The tray is the backbone of a 110 g solar walking toy, used in dry sunlight. 100,000 a year. Datum: middle of the drive shaft; x to the nose, y across, z up, in mm.

- Gearbox below, top at z 11.4; forked ears with 2.8 slots at x 11, y ±11.6. Its strap's hooks, 8 x 2.2, rise at x 24.5 from y ±10.4 and catch 1 mm outward at z 13.2.
- Two leg modules, 20 thick, centred at y ±33, with 3.2 holes at x ±8, z 14 and catch steps at y ±40. The holes widen to 3.9 over the last 3 mm at both faces: for the posts' 3.7 roots at the inner one, and for the barbs at the outer. The 55 g body hangs between them.
- Solar module, 14.4 wide, 50 long, centred at x -5.5, with a frame 17.4 wide from z 23.7 up: 3 mm hole at x 5, screw from below at x -16, receptacle 7.4 x 6.1 at x -24.
- Slide switch underneath, x -44: screws 15 apart across, knob 3 mm, travel 3 mm.
- Handle feet, 3.55 round, at y ±11.8: shoulders z 17.5, barbs z 11.4.

Everything meets at one level, so the tray is a flat deck, 1.8 mm thick, from z 11.4 to 13.2, with features above and below. ABS is tough enough for split barbs, and moulding forms them all in one shot.

Each module slides onto two split posts, 3.1 mm thick in its 3.2 mm holes, whose barbs catch at y ±40. The body's weight is only 0.14 N a post, so the holes set the diameter. The posts are long, though, so each stands on a saddle and under a gusset that reaches y 21.

Low walls 14.8 mm apart cradle the solar module. A 3.05 mm peg and a screw hole fix it. The handle's sockets are tied to these walls, because a child lifts the toy there.

Two pegs take the gearbox's ears, and two slots let the strap's hooks through. The mould parts at mid-deck and steps up to the middle of the posts, so they need no slides.

The part in CadQuery (millimetres):

```python
"""Tray. The origin is the middle of the cross shaft."""

from math import radians, tan
import cadquery as cq

PLAY = 0.2
POST_SLIP = 0.1
LIGHT_GRIP = 0.05
HUB_PLAY = 0.2
LEAD, FINE_LEAD = 0.3, 0.15  # lead-in chamfers
EDGE_R = 0.4  # on edges that a hand meets
DRAFT = 1
FINE_DRAFT = 0.6
SEAT = 2.8  # the modules' post holes are parallel for this length, up to their catch steps; so is a deep bore unless told otherwise
BARB, BARB_L, BARB_RAMP, BARB_ROOM, PRONG_T, PRONG_W = 0.36, 1.3, 60, 0.7, 1.05, 1.5  # split ends; the back of a barb is a ramp, so that a firm pull frees it
MODULE_Y = 33
PLATE_IN, PLATE_T = 2.9, 2.6
PLATE_MIDDLE = PLATE_IN + PLATE_T / 2
POST = (8, 14)
POST_HOLE = 3.2
POST_BOSS_TOP = 10
POST_STEP = PLATE_MIDDLE + SEAT
CASE_HALF_H = 11.4
SCREW_PILOT = 1.75
SCREW_CLEAR = 2.4
EAR_X = 11
EAR_Y = 11.6
EAR_PEG_D = 2.6
EAR_PEG_L = 2.9
DECK_UNDER, DECK_T = CASE_HALF_H, 1.8
DECK_MIDDLE, DECK_TOP = DECK_UNDER + DECK_T / 2, DECK_UNDER + DECK_T
TAIL_X, TAIL_HALF, TAIL_R, WAIST_X = -50, 13, 3.5, -8
NOSE_X, NOSE_L, NOSE_HALF = 25, 30, 15
CRADLE_BACK, CRADLE_FRONT, CRADLE_HALF, CRADLE_WALL = -32, 23.5, 7.4, 1.3
CRADLE_TOP, CRADLE_END_TOP, CRADLE_SLOT, CRADLE_CORNER = 23.6, 28, 4.8, 2
POST_D, POST_PRONG, SADDLE_END, GUSSET_T, GUSSET_TOP, GUSSET_END = 4.4, 5.5, 14.4, 1.4, 22, 21
SOCKET_D, SOCKET_HOLE, SOCKET_TOP = 5.8, 3.6, 17.5
SWITCH_X, SWITCH_RIM, SWITCH_RIM_T, SWITCH_BOSS_D, SWITCH_BOSS_H = -44, (10, 24), 1.2, 4.6, 4.4
KNOB = 3
CRADLE_RIB_X, CRADLE_RIB = 21, (1.1, 2)
LEAD_HOLES, LEAD_HOLE_D, LEAD_SLIT = ((33.5, 9), (-36, -8.5)), 2.4, 1.2
SWITCH_PITCH = 15
SWITCH_TRAVEL = 3
CONNECTOR_X = -24
RECEPTACLE = (7.4, 6.1, 6.6)
HANDLE_FOOT = 11.8
STRAP_X = 24.5
STRAP_W = 8
STRAP_T = 2.2
STRAP_IN = 10.4
STRAP_BARB = 1
CARRIER_X = -5.5
CARRIER_D = 14.4
CARRIER_Z = DECK_TOP + CARRIER_D / 2 + 0.2
CARRIER_PEG_X = 10.5
CARRIER_PEG_D = 3
CARRIER_PEG_L = 5


def turned(*profile):
    """A round body from its (radius, z) outline."""
    return cq.Workplane("XZ").polyline(profile).close().revolve(360, (0, 0, 0), (0, 1, 0))


def slope(depth, draft=FINE_DRAFT):
    return abs(depth) * tan(radians(draft))


def bore(d, z0, z1, lead=LEAD):
    """The room of a short hole with a lead-in at both mouths."""
    return turned((0, z0), (d / 2 + lead, z0), (d / 2, z0 + lead), (d / 2, z1 - lead), (d / 2 + lead, z1), (0, z1))


def deep_bore(d, z0, z1, seat=(-SEAT / 2, SEAT / 2), lead=LEAD):
    """The room of a hole that two core pins form: a parallel seat where they meet, drafted toward both mouths."""
    r, (low, high) = d / 2, seat
    r0, r1 = r + slope(low - z0), r + slope(z1 - high)
    return turned((0, z0), (r0 + lead, z0), (r0, z0 + lead), (r, low), (r, high), (r1, z1 - lead), (r1 + lead, z1), (0, z1))


def cored_hole(d, depth, lead=LEAD):
    """The room of a hole that one drafted pin forms from z = 0, where it is d across."""
    return turned((0, 0), (d / 2 + lead, 0), (d / 2, lead), (d / 2 - slope(depth), depth), (0, depth))


def split_shank(d, length, prong, draft=FINE_DRAFT):
    """A shank along z, d across at its root. Its two prongs spring out along x, with their barbs beyond this length."""
    r, crest, tip = d / 2 - slope(length, draft), length + BARB / tan(radians(BARB_RAMP)), length + BARB_L
    barb = (
        turned((0, length), (r - BARB - 0.03, length), (r, crest), (r, crest + LEAD), (r - BARB - 0.03, tip), (0, tip))
        .translate((BARB, 0, 0))
        .intersect(cq.Workplane("XY").box(2 * d, 2 * d, 2 * tip, centered=(False, True, False)))
    )
    slit = (
        cq.Workplane("XZ", origin=(0, d, 0))
        .center(0, tip)
        .slot2D(2 * (prong + BARB_L), 2 * (r - PRONG_T), 90)
        .extrude(2 * d)
    )
    shank = boss(d, 0, length, draft).union(barb).union(barb.rotate((0, 0, 0), (0, 0, 1), 180)).cut(slit)
    # Flats take off the prongs' thin edges.
    for way in (1, -1):
        flat = cq.Workplane("XY").box(2 * d, d, tip, centered=(True, True, False))
        shank = shank.cut(flat.translate((0, way * (PRONG_W + d) / 2, length - prong + r - PRONG_T)))
    return shank


def stud(d, root, tip, draft=0):
    """A peg, d across at its root, with a lead-in at its tip."""
    neck, r = tip - LEAD if tip > root else tip + LEAD, d / 2 - slope(tip - root, draft)
    return turned((0, root), (d / 2, root), (r, neck), (r - LEAD, tip), (0, tip))


def boss(d, root, tip, draft=DRAFT):
    """A drafted boss, d across at its root."""
    return turned((0, root), (d / 2, root), (d / 2 - slope(tip - root, draft), tip), (0, tip))


def both_ends(x, z):
    return [(x, z), (-x, z)]


def rounded(width, height, r):
    return cq.Sketch().rect(width, height).vertices().fillet(r)


def trapezoid(x, y, width, height, draft):
    """Corners of a trapezoid that is this wide at y and narrows toward y + height."""
    half, top = width / 2, width / 2 - slope(height, draft)
    return [(x - half, y), (x + half, y), (x + top, y + height), (x - top, y + height)]


def deck():
    waist_r = ((NOSE_X - WAIST_X) ** 2 + (NOSE_HALF - TAIL_HALF) ** 2) / (2 * (NOSE_HALF - TAIL_HALF))
    plate = (
        cq.Workplane("XY", origin=(0, 0, DECK_UNDER))
        .moveTo(TAIL_X, TAIL_HALF)
        .lineTo(TAIL_X, -TAIL_HALF)
        .lineTo(WAIST_X, -TAIL_HALF)
        .radiusArc((NOSE_X, -NOSE_HALF), -waist_r)
        .ellipseArc(NOSE_L, NOSE_HALF, -90, 90)
        .radiusArc((WAIST_X, TAIL_HALF), -waist_r)
        .close()
        .extrude(DECK_T)
        .edges("|Z and <X")
        .fillet(TAIL_R)
    )
    feet = (
        cq.Workplane("XY", origin=(0, 0, DECK_UNDER))
        .pushPoints([(0, HANDLE_FOOT), (0, -HANDLE_FOOT)])
        .circle(SOCKET_D / 2 + 2 * EDGE_R)
        .extrude(DECK_T)
    )
    return (
        plate.union(feet)
        .edges("|Z")
        .filter(lambda edge: abs(edge.Center().x) < SOCKET_D and abs(edge.Center().y) > TAIL_HALF)
        .fillet(1)
    )


def gusset_section(x, y, height):
    corners = trapezoid(x, POST[1], GUSSET_T, height, FINE_DRAFT)
    return cq.Wire.makePolygon([cq.Vector(u, y, v) for u, v in corners], close=True)


outer, middle, length = CRADLE_HALF + CRADLE_WALL, (CRADLE_BACK + CRADLE_FRONT) / 2, CRADLE_FRONT - CRADLE_BACK
root, shoulder = CRADLE_HALF + CRADLE_WALL / 2, MODULE_Y - POST_BOSS_TOP

tray = deck().faces(">Z").edges().fillet(EDGE_R)

# Cradle: low side walls between two high, slotted end walls
cradle_h = CRADLE_END_TOP - DECK_TOP
tray = tray.union(
    cq.Workplane("XY", origin=(middle, 0, DECK_TOP))
    .placeSketch(rounded(length + 2 * CRADLE_WALL + 0.2, 2 * outer + 0.1, 0.8))
    .extrude(cradle_h, taper=FINE_DRAFT)
)
tray = tray.cut(
    cq.Workplane("XY", origin=(middle, 0, DECK_TOP))
    .rect(length, 2 * CRADLE_HALF)
    .workplane(offset=cradle_h)
    .rect(length + 2 * slope(cradle_h), 2 * CRADLE_HALF + 2 * slope(cradle_h))
    .loft(ruled=True)
)
tray = tray.cut(
    cq.Workplane("XZ", origin=(0, outer + 1, 0))
    .polyline(trapezoid(middle, CRADLE_TOP + 8, length + 0.6, -8, 2))
    .close()
    .extrude(2 * (outer + 1))
)
tray = tray.cut(
    cq.Workplane("YZ", origin=(-length, 0, 0))
    .polyline(trapezoid(0, CARRIER_Z + 10, CRADLE_SLOT, -10, 2))
    .close()
    .extrude(2 * length)
    .edges("|X and <Z")
    .fillet(1.6)
)
for way in (1, -1):
    tray = tray.cut(
        cq.Workplane("YZ", origin=(-length, 0, 0))
        .polyline([
            (way * (outer + 0.5), CRADLE_END_TOP - CRADLE_CORNER),
            (way * (outer + 0.5), CRADLE_END_TOP + 0.5),
            (way * (outer - CRADLE_CORNER), CRADLE_END_TOP + 0.5),
        ])
        .close()
        .extrude(2 * length)
    )
for way in (1, -1):
    tray = tray.union(
        cq.Workplane("XY", origin=(CRADLE_RIB_X, way * (root - CRADLE_RIB[1] / 2), DECK_TOP))
        .rect(CRADLE_RIB[0] + 2 * slope(CRADLE_TOP - DECK_TOP), CRADLE_RIB[1])
        .extrude(CRADLE_TOP - DECK_TOP, taper=FINE_DRAFT)
    )

# Four posts for the side modules, each on a saddle and under a gusset
post = (
    boss(POST_D, root, shoulder, 0)
    .union(stud(POST_HOLE + BARB_ROOM - 0.2, shoulder, MODULE_Y - POST_STEP - HUB_PLAY))
    .union(split_shank(POST_HOLE - POST_SLIP, POST_BOSS_TOP + POST_STEP, POST_PRONG, 0).translate((0, 0, shoulder)))
)
for x, z in both_ends(*POST):
    for way in (1, -1):
        saddle = cq.Workplane("XY").box(POST_D, SADDLE_END - root, z - DECK_UNDER, centered=(True, True, False))
        gusset = cq.Solid.makeLoft(
            [gusset_section(x, way * root, GUSSET_TOP - z), gusset_section(x, way * GUSSET_END, POST_D / 2 - 0.4)], True
        )
        tray = (
            tray.union(post.rotate((0, 0, 0), (1, 0, 0), -90 * way).translate((x, 0, z)))
            .union(saddle.translate((x, way * (root + SADDLE_END) / 2, DECK_UNDER)))
            .union(cq.Workplane(obj=gusset))
        )

# Sockets for the handle, tied to the cradle
socket = (
    cq.Workplane("XY", origin=(0, 0, DECK_TOP))
    .moveTo(SOCKET_D / 2, root)
    .lineTo(SOCKET_D / 2, HANDLE_FOOT)
    .threePointArc((0, HANDLE_FOOT + SOCKET_D / 2), (-SOCKET_D / 2, HANDLE_FOOT))
    .lineTo(-SOCKET_D / 2, root)
    .close()
    .extrude(SOCKET_TOP - DECK_TOP, taper=DRAFT)
)
socket_hole = (
    cored_hole(SOCKET_HOLE, SOCKET_TOP - DECK_UNDER, FINE_LEAD)
    .rotate((0, 0, 0), (0, 1, 0), 180)
    .translate((0, HANDLE_FOOT, SOCKET_TOP))
)
for angle in (0, 180):
    tray = tray.union(socket.rotate((0, 0, 0), (0, 0, 1), angle))
    tray = tray.cut(socket_hole.rotate((0, 0, 0), (0, 0, 1), angle))

# Pegs for the gearbox's ears
for way in (1, -1):
    tray = tray.union(stud(EAR_PEG_D, DECK_UNDER, DECK_UNDER - EAR_PEG_L).translate((EAR_X, way * EAR_Y, 0)))

# Switch seat: a low rim round two screw bosses
rim = (
    cq.Workplane("XY", origin=(SWITCH_X, 0, DECK_TOP))
    .placeSketch(rounded(*SWITCH_RIM, TAIL_R - 1))
    .extrude(SWITCH_RIM_T)
)
rim_room = (
    cq.Workplane("XY", origin=(SWITCH_X, 0, DECK_TOP))
    .placeSketch(rounded(SWITCH_RIM[0] - 2 * SWITCH_RIM_T, SWITCH_RIM[1] - 2 * SWITCH_RIM_T, TAIL_R - 1 - SWITCH_RIM_T))
    .extrude(SWITCH_RIM_T)
)
tray = tray.union(rim.cut(rim_room))
for way in (1, -1):
    place = (SWITCH_X, way * SWITCH_PITCH / 2, 0)
    tray = tray.union(boss(SWITCH_BOSS_D, DECK_TOP, DECK_TOP + SWITCH_BOSS_H).translate(place))
    tray = tray.cut(
        deep_bore(SCREW_PILOT, DECK_UNDER, DECK_TOP + SWITCH_BOSS_H, (DECK_MIDDLE, DECK_TOP)).translate(place)
    )

# Openings: knob, connector, strap hooks, and two lead holes, the front one with a slit
tray = tray.cut(
    cq.Workplane("XY", origin=(SWITCH_X, 0, DECK_UNDER))
    .placeSketch(rounded(KNOB + 0.8, KNOB + SWITCH_TRAVEL + 0.8, 0.5))
    .extrude(DECK_T)
)
tray = tray.cut(
    cq.Workplane("XY", origin=(CONNECTOR_X, 0, DECK_UNDER))
    .rect(RECEPTACLE[0] + PLAY, RECEPTACLE[1] + PLAY)
    .extrude(DECK_T)
)
tray = tray.cut(
    cq.Workplane("XY", origin=(0, 0, DECK_UNDER))
    .pushPoints([(STRAP_X, way * (STRAP_IN + (STRAP_T - STRAP_BARB) / 2)) for way in (1, -1)])
    .rect(STRAP_W + 0.3, STRAP_T + STRAP_BARB + 0.2)
    .extrude(DECK_T)
)
tray = tray.cut(
    cq.Workplane("XY", origin=(0, 0, DECK_UNDER))
    .pushPoints(LEAD_HOLES)
    .circle(LEAD_HOLE_D / 2)
    .extrude(DECK_T)
)
tray = tray.cut(
    cq.Workplane("XY")
    .box(NOSE_HALF, LEAD_SLIT, DECK_T, centered=(False, True, False))
    .rotate((0, 0, 0), (0, 0, 1), 75)
    .translate((*LEAD_HOLES[0], DECK_UNDER))
)

# A peg and a screw hole for the panel carrier
tray = tray.union(
    stud(CARRIER_PEG_D + LIGHT_GRIP, DECK_TOP, DECK_TOP + CARRIER_PEG_L, FINE_DRAFT)
    .translate((CARRIER_X + CARRIER_PEG_X, 0, 0))
)
tray = tray.cut(bore(SCREW_CLEAR, DECK_UNDER, DECK_TOP, FINE_LEAD).translate((CARRIER_X - CARRIER_PEG_X, 0, 0)))

result = tray
```
